- Roll control surface at the trailing edge of a drone's right wing.
- Datum: its hinge line. The wing's face stands 1.6 mm ahead of it, in a bay 469 mm long.
- It continues the wing's section: 7 mm above and 8 mm below the hinge line, down to a 3.4 mm trailing edge about 48 mm behind.
- Travel: 22° up, 28° down, without touching the wing.
- Three hinges at -195, 40 and 195 mm from the middle, positive toward the wing tip, with 2.9 mm round legs reaching 15 mm back.
- A control horn with a 44 x 16 mm foot goes underneath at mid-length, its seat 4 mm below the hinge line and 6 to 22 mm behind it. A 38 x 17 mm backing plate lies opposite, joined to it by two 2.7 mm pegs 32 mm apart.
- Horn torque up to 0.39 N m. Sun, up to 45 °C.
- 1,000 a year.

A 48 mm chord that is only 15 mm deep leaves little to gain from hollowing, so this is a solid foam moulding, 466 mm long, with 1.5 mm free at each end.

Travel decides the nose. It starts 1.6 mm behind the hinge line and is bevelled 12° above and below. At 28° down the lower corner swings forward to about 0.8 mm ahead of the hinge line, and so clears the wing by about 0.8 mm.

The horn's torque would tear at a single skin. Recesses on both faces therefore let horn and backing plate grip the foam between them. At their middle 8.2 mm of foam remains, crossed by two 2.8 mm peg holes. The upper recess is only a flat, less than 0.5 mm deep in front and running out behind, so the 2 mm backing plate stands almost wholly above the skin.

The three hinge holes run along the chord, across the mould's draw, and are drilled afterwards to 3 mm.

The model, in CadQuery:

```python
"""Right aileron, in the wing's frame: x from the aircraft's middle to the right tip, y forward from the root's leading edge, z up from the chord.

The middle of the hinge line lies at (696, -242, 4); the line is turned 3.5 degrees, its outer end forward.
"""

import math
import cadquery as cq

WING_UP, WING_LOW, EDGE = 0.092, 0.025, 3.4  # depth above and below the chord as parts of it; trailing edge
JOINT_X, RIB_W = 140, 13
ROOT_X = JOINT_X + RIB_W
WING_ROWS = [(ROOT_X, 0, -321), (950, -20, -275)]
HINGE_GAP = 1.6
BEVEL = 12
AILERON_AT, AILERON_SWEEP, AILERON_HALF, AILERON_HINGES = (696, -242, 4), 3.5, 233, (-195, 40, 195)
HINGE_D, HINGE_LEGS = 3, (20, 15)  # pinned point hinges
HORN_BASE = (44, -6, -22)
HORN_SEAT = -4
HORN_PEG_X = 16
BACK_PLATE, BACK_PLATE_SEAT = (38, 17, 2), cq.Location((0, -14, 4.2), (9, 0, 0))


def tan(degrees):
    return math.tan(math.radians(degrees))


def ordinate(t, depth, edge=EDGE):
    """Height of an aerofoil's surface over the chord at the part t of it (NACA four-digit thickness)."""
    return depth * (2.969 * math.sqrt(t) - 1.26 * t - 3.516 * t ** 2 + 2.843 * t ** 3 - 1.036 * t ** 4) + edge / 2 * t


def foil(x, lead, trail):
    """An aerofoil in (y, z)."""
    chord = lead - trail
    parts = [(k / 10) ** 2 for k in range(11)]
    upper = [(lead - chord * t, ordinate(t, WING_UP * chord)) for t in parts]
    lower = [(lead - chord * t, -ordinate(t, WING_LOW * chord)) for t in parts]
    return (
        cq.Workplane("YZ", origin=(x, 0, 0))
        .spline(upper, parameters=list(range(11)))
        .lineTo(*lower[-1])
        .spline(lower[::-1], parameters=list(range(11)))
        .close()
        .val()
    )


def surface_nose(half):
    """All that a control surface may fill behind its hinge line: its nose is bevelled both ways."""
    back = -HINGE_GAP - 30 * tan(BEVEL)
    return (
        cq.Workplane("YZ")
        .polyline([(-HINGE_GAP, 0), (back, 30), (-120, 30), (-120, -30), (back, -30)])
        .close()
        .extrude(half, both=True)
    )


def horn_seats():
    """The recess for the horn, the back plate and its pegs."""
    width, front, back = HORN_BASE
    middle = (front + back) / 2
    recess = (
        cq.Workplane("XY", origin=(0, middle, -20))
        .rect(width + 0.4, front - back + 0.4)
        .extrude(HORN_SEAT + 20)
    )
    plate = cq.Sketch().rect(BACK_PLATE[0] + 0.4, BACK_PLATE[1] + 0.4).vertices().fillet(2)
    plate_seat = cq.Workplane(cq.Plane(BACK_PLATE_SEAT)).placeSketch(plate).extrude(15)
    pegs = (
        cq.Workplane("XY", origin=(0, middle, -10))
        .pushPoints([(HORN_PEG_X, 0), (-HORN_PEG_X, 0)])
        .circle(2.8 / 2)
        .extrude(20)
    )
    return recess.union(plate_seat).union(pegs)


def hinge_hole():
    """Hole for a hinge's leg, ending in the drill's point."""
    depth = HINGE_LEGS[1] + 0.5
    return (
        cq.Workplane("XY")
        .polyline([(0, 0), (HINGE_D / 2, 0), (HINGE_D / 2, -depth), (0, -depth - 0.3 * HINGE_D)])
        .close()
        .revolve(360, (0, 0, 0), (0, 1, 0))
    )


wing_skin = cq.Workplane(obj=cq.Solid.makeLoft([foil(*row) for row in WING_ROWS]))

# In the hinge line's frame
aileron = surface_nose(AILERON_HALF).cut(horn_seats())
for x in AILERON_HINGES:
    aileron = aileron.cut(hinge_hole().translate((x, 0, 0)))

# In the wing's frame
aileron = aileron.rotate((0, 0, 0), (0, 0, 1), AILERON_SWEEP).translate(AILERON_AT)
result = wing_skin.intersect(aileron)
```
